Each wearer of our below-knee leg needs a soft shell between the limb, in its gel liner, and a hard windowed frame. Datum: underside of the shell's floor, heights up. For the first wearer the limb in its liner measures about 86 x 88 mm at 76 mm, 102 x 102 at 191 and 110 x 126 at 248; the full shape comes from a scan and widens all the way up. The frame's inside follows the limb 1.9 mm further out, and the shell must drop into it from above. The frame's brim peaks at 281 mm, and its edge must not touch skin. A lock funnel comes through the floor with a 16 mm hub; its flange, 24 mm across where it meets the floor, clamps the floor from above. A step presses with up to 1,230 N, spread over the limb. In the frame's windows the shell must give. Sweat, washing, -10 to 45 °C. 150 a year, no two alike.

Of the 1.9 mm between limb and frame, 0.4 mm is needed as play to slide the shell in. That leaves a 1.5 mm wall, thin enough to give over the windows, where nothing backs it.

LDPE stays flexible in frost, doesn't take up sweat and washes clean. As no two shells are alike, a hard mould is out. A hot sheet is drawn over a foam form cut from the scan. Drawing leaves an uneven wall, thickest at the closed end, which would jam in the frame. So the sheet starts thick, and the outside is milled to an even 1.5 mm while the shell is still on its form.

The shape widens all the way up, so it leaves the form and enters the frame without force. The brim peaks about 3 mm above the frame's, to keep the hard edge off the skin. The floor is flat, with a 16.5 mm hole for the funnel's hub.

The model, in CadQuery:

```python
"""Inner socket.  Its brim is buffed round by hand, and drawn square.
The underside of its floor, from which the brief measures heights, lies at z = 124 here"""

import math
import cadquery as cq

DISH_Z = 124
INNER_WALL = 1.5
INNER_HOLE = 16.5
INNER_ROWS = [
    (DISH_Z, -13, 13, 13), (125.5, -15.1, 15.1, 15.1), (130, -18.4, 18.4, 18.4), (135, -22, 22, 22), (140, -25.6, 25.6, 25.6), (144, -28.6, 31, 29.8, 0, 0, 0.12),
    (149, -32, 38.5, 35, 0.02, 0, 0.37), (161, -36.5, 46.5, 41.4, 0.02, 0, 0.66), (178, -38.5, 50.6, 44.6, 0.03, 0, 0.67),
    (200, -39.5, 51.4, 45.5, 0.08, 0, 0.35), (230, -40.3, 51.9, 46.9, 0.11, 0, 0.12), (260, -41.2, 52.4, 48.8, 0.14, 0, 0.06),
    (276, -41.7, 53.2, 49.6, 0.15, 0.3, 0.05), (295, -42.5, 55.9, 50.8, 0.16, 0.8, 0.06), (315, -44, 61.4, 52.2, 0.15, 1.4, 0.08),
    (325, -44.5, 66.3, 53.3, 0.13, 1.8, 0.08), (333, -45, 71.7, 54.1, 0.11, 2, 0.08), (345, -45.6, 78.8, 55.3, 0.08, 2, 0.07),
    (372, -46.7, 82.6, 56.2, 0.07, 2), (387, -48.5, 84.1, 56.8, 0.05, 2), (420, -53.6, 87.1, 57.6, 0.04, 2)]
INNER_BRIM = [(-70, 393, 0), (-45, 393, 25), (-16, 406, 50), (12, 409.5, 45), (39, 396, 32), (74, 342, 12), (100, 342, 0)]
RINGS, RING_POINTS, RING_BUNCH = 48, 32, 1.2  # the rings lie closer at the closed end
THROUGH = 200


def full_rows(rows):
    """What a row leaves out is 0."""
    return [(*row, 0, 0, 0)[:7] for row in rows]


def smooth(rows):
    """Rows as a function of the distance up the wall, on curves that never overshoot them; and that distance in all."""
    steps = [math.hypot(b[0] - a[0], b[3] - a[3]) for a, b in zip(rows, rows[1:])]
    rates = [[(v - u) / h for u, v in zip(a, b)] for a, b, h in zip(rows, rows[1:], steps)]
    slopes = [rates[0], *([2 * p * q / (p + q) if p * q > 0 else 0 for p, q in zip(a, b)] for a, b in zip(rates, rates[1:])), rates[-1]]
    runs = [sum(steps[:k]) for k in range(len(steps) + 1)]

    def row(s):
        k = min(max(sum(run <= s for run in runs) - 1, 0), len(steps) - 1)
        t, h = (s - runs[k]) / steps[k], steps[k]
        return [(1 + 2 * t) * (1 - t) ** 2 * a + t * (1 - t) ** 2 * h * p + t * t * (3 - 2 * t) * b + t * t * (t - 1) * h * q
                for a, b, p, q in zip(rows[k], rows[k + 1], slopes[k], slopes[k + 1])]
    return row, runs[-1]


def limb(rows, grow=0.0):
    """A smooth solid through the rows, egg-shaped in section, and `grow` thicker all round."""
    row, length = smooth(full_rows(rows))

    def point(s, turn):
        (z, front, rear, half, egg, shift, hollow), cos, sin = row(s), math.cos(turn), math.sin(turn)
        return cq.Vector((front + rear + (rear - front) * cos) / 2, sin * (half + shift * sin) * (1 + egg * cos - hollow * ((1 - cos) / 2) ** 3), z)

    rings = []
    for i in range(RINGS):
        s, points = length * (i / (RINGS - 1)) ** RING_BUNCH, []
        for turn in (2 * math.pi * k / RING_POINTS for k in range(RING_POINTS)):
            out = (point(s, turn + 0.01) - point(s, turn - 0.01)).cross(point(s + 0.1, turn) - point(s - 0.1, turn)).normalized()
            points.append(point(s, turn) + out * grow)
        if i in (0, RINGS - 1):  # flat ends
            points = [cq.Vector(p.x, p.y, row(s)[0] - grow) for p in points]
        rings.append(cq.Wire.assembleEdges([cq.Edge.makeSpline(points, periodic=True, parameters=list(range(RING_POINTS + 1)))]))
    return cq.Workplane(obj=cq.Solid.makeLoft(rings))


def above(brim):
    """All that is trimmed off above a brim line."""
    corners = [(x, z) for x, z, _ in brim] + [(brim[-1][0], 450), (brim[0][0], 450)]
    body = cq.Workplane("XZ", origin=(0, THROUGH, 0)).polyline(corners).close().extrude(2 * THROUGH)
    for x, z, radius in brim:
        if radius:
            body = body.edges(cq.selectors.NearestToPointSelector((x, 0, z))).fillet(radius)
    return body


socket = (
    limb(INNER_ROWS)
    .cut(limb(INNER_ROWS, -INNER_WALL))
    .cut(above(INNER_BRIM))
    # for the lock funnel's hub
    .cut(cq.Workplane(origin=(0, 0, DISH_Z)).cylinder(4 * INNER_WALL, INNER_HOLE / 2))
)

result = socket
```
